A hand-held spot welder has its transformer as its frame. This part closes the rear end, covers the windings and carries the rear of the handle. Datum: centre of the core's rear face.

- Seats on the core's end, 90 wide by 106 high over its casing.
- Held by four M5 tie rods at ±37 across, ±44 up. Their threads end 18 mm behind the datum; nuts are 8 mm across flats, on 10 mm washers.
- Clears windings that project 21 mm, 50 wide and 68 high, with a lead on each flank 30 mm from centre.
- The handle rests on top, 53 mm up, from 17 to 48 mm back. Two M5 screws hold it at 24.5 mm back, ±16.5 across. Two mains wires pass up into it on the centreline, 24 mm back, through a 10 mm opening.
- Takes an M16 × 1.5 cord gland on the axis, and an M4 earth screw inside.
- Workshop knocks and dust; 4,000 a year.

The cover needs a deep hollow, solid places for threads and a tough skin, so it is gravity die-cast in A356-T6, machined and painted. Hollow and outside are drafted 1.5°, with walls of 4 to 5 mm.

The tie rods end only 18 mm back, so a full-size flange 10 mm thick takes their nuts. Behind it the four corners are scalloped at 6 mm radius about each rod, which leaves 1 mm round the washers.

The roof is 10 mm thick, two diameters of thread for the handle's M5 screws. It is cast with extra stock, so that the drafted top can be milled flat under the whole foot of the handle. The core face is milled too.

Inside, a 25 mm boss thickens the end wall to 8 mm for the gland's thread. A 10 mm boss below it takes the earth screw, tapped 7 mm deep so that it doesn't break through.

The model, in CadQuery:

```python
"""Rear cover. x runs rearward and z up; the brief's datum, the centre of the core's rear face, is at (112, 0, 53)."""

import math
import cadquery as cq

PITCH = {4: 0.7, 5: 0.8, 6: 1, 8: 1.25, 10: 1.5, 12: 0.75, 14: 1.5, 16: 1.5}
CLEAR = {4: 4.5, 5: 5.5, 6: 6.6, 10: 10.5, 12: 12.5, 14: 14.5}
DRAFT, STOCK, COVER_STOCK = 1.5, 1, 2.5  # of the castings
WIDTH, HEIGHT = 90, 106
SIDE, MID = WIDTH / 2, HEIGHT / 2
CORE_L = 112
TIE_Y = 37
TIE_Z = 44
FLANGE_X, COVER_END, SCALLOP_Y, SCALLOP_Z, SCALLOP_R, COVER_R, COVER_END_R = 122, 168, 31, 38, 6, 7, 5
COVER_WALL, COVER_ROOF, GLAND_WALL, EARTH_X, EARTH_Z, WIRE_X, WIRE_D = 4, 10, 8, 156, 28, 136, 10
COLUMN_X = (129, 145)
FOOT_X = 143
FOOT_SCREW_Y = 16.5

TIES = [(y, z) for z in (MID - TIE_Z, MID + TIE_Z) for y in (-TIE_Y, TIE_Y)]
FOOT_SCREWS = [((COLUMN_X[0] + FOOT_X + 1) / 2, y) for y in (-FOOT_SCREW_Y, FOOT_SCREW_Y)]
EARTH_TAP = 7


def cross(wide, tall, inner_r, outer_r, inset):
    """Two crossed rectangles, each (half width, bottom, top), with rounded corners"""
    sketch = cq.Sketch()
    for half, bottom, top in (wide, tall):
        sketch = (
            sketch.push([(0, (bottom + top) / 2)])
            .rect(2 * (half - inset), top - bottom - 2 * inset)
            .reset()
        )
    inner = cq.selectors.BoxSelector((-tall[0] - 1, wide[1] - 1, -1), (tall[0] + 1, wide[2] + 1, 1))
    return (
        sketch.clean()
        .vertices(-inner).fillet(outer_r - inset).reset()
        .vertices(inner).fillet(inner_r + inset).reset()
    )


def drafted(section, length):
    """A casting's body from its parting face along x; section(inset) draws its outline"""
    end = section(length * math.tan(math.radians(DRAFT)))
    return (
        cq.Workplane("YZ", origin=(CORE_L - STOCK, 0, 0))
        .placeSketch(section(0), end.moved(cq.Location(cq.Vector(0, 0, length))))
        .loft(ruled=True)
    )


def room_section(inset):
    wide = (SIDE - COVER_WALL - 0.5, MID - SCALLOP_Z + COVER_WALL, MID + SCALLOP_Z - COVER_WALL)
    tall = (SCALLOP_Y - COVER_WALL, COVER_WALL + 1, HEIGHT - COVER_ROOF)
    return cross(wide, tall, 4, 4, inset)


def casting_section(inset):
    wide = (SIDE, MID - SCALLOP_Z, MID + SCALLOP_Z)
    tall = (SCALLOP_Y, 0, HEIGHT + COVER_STOCK)
    return cross(wide, tall, SCALLOP_R, COVER_R, inset)


def flange_section(inset):
    return (
        cq.Sketch()
        .push([(0, MID + COVER_STOCK / 2)])
        .rect(WIDTH - 2 * inset, HEIGHT + COVER_STOCK - 2 * inset)
        .reset()
        .vertices()
        .fillet(1.5 - inset)
        .reset()
    )


def cover_room():
    """The hollow over the windings, with bosses for the gland and the earth screw"""
    room = drafted(room_section, COVER_END - COVER_WALL - CORE_L + STOCK)
    room = room.faces(">X").edges().fillet(2)
    for x, z, d in ((COVER_END - GLAND_WALL, MID, 25), (EARTH_X, EARTH_Z, 10)):
        length = COVER_END - x
        end_r = d / 2 + length * math.tan(math.radians(2 * DRAFT))
        boss = cq.Solid.makeCone(d / 2, end_r, length, cq.Vector(x, 0, z), cq.Vector(1, 0, 0))
        room = room.cut(cq.Workplane(obj=boss))
    return room


def cover_casting():
    body = drafted(casting_section, COVER_END - CORE_L + STOCK)
    body = body.faces(">X").edges().fillet(COVER_END_R)
    flange = drafted(flange_section, FLANGE_X - CORE_L + STOCK)
    return body.union(flange).cut(cover_room())


def bore_x(x, places, d, depth):
    return cq.Workplane("YZ", origin=(x, 0, 0)).pushPoints(places).circle(d / 2).extrude(depth)


def bore_down(places, d, depth):
    return cq.Workplane("XY", origin=(0, 0, HEIGHT)).pushPoints(places).circle(d / 2).extrude(-depth)


# machined flat on the mating face and on the top
machined = cq.Workplane("XY", origin=(CORE_L, 0, 0)).box(
    COVER_END, 2 * WIDTH, 2 * HEIGHT, centered=(False, True, True)
)

cover = (
    cover_casting()
    .intersect(machined)
    .cut(bore_x(CORE_L, TIES, CLEAR[5], FLANGE_X - CORE_L + 1))
    .cut(bore_down(FOOT_SCREWS, 5, COVER_ROOF + 3))
    .cut(bore_down([(WIRE_X, 0)], WIRE_D, COVER_ROOF + 3))
    .cut(bore_x(COVER_END, [(0, MID)], 16, -GLAND_WALL))  # M16 x 1.5 for the cable gland
    .cut(bore_x(EARTH_X, [(0, EARTH_Z)], 4, EARTH_TAP))
    .cut(bore_x(EARTH_X, [(0, EARTH_Z)], 4 - PITCH[4], EARTH_TAP + 2 * PITCH[4]))
)

result = cover
```
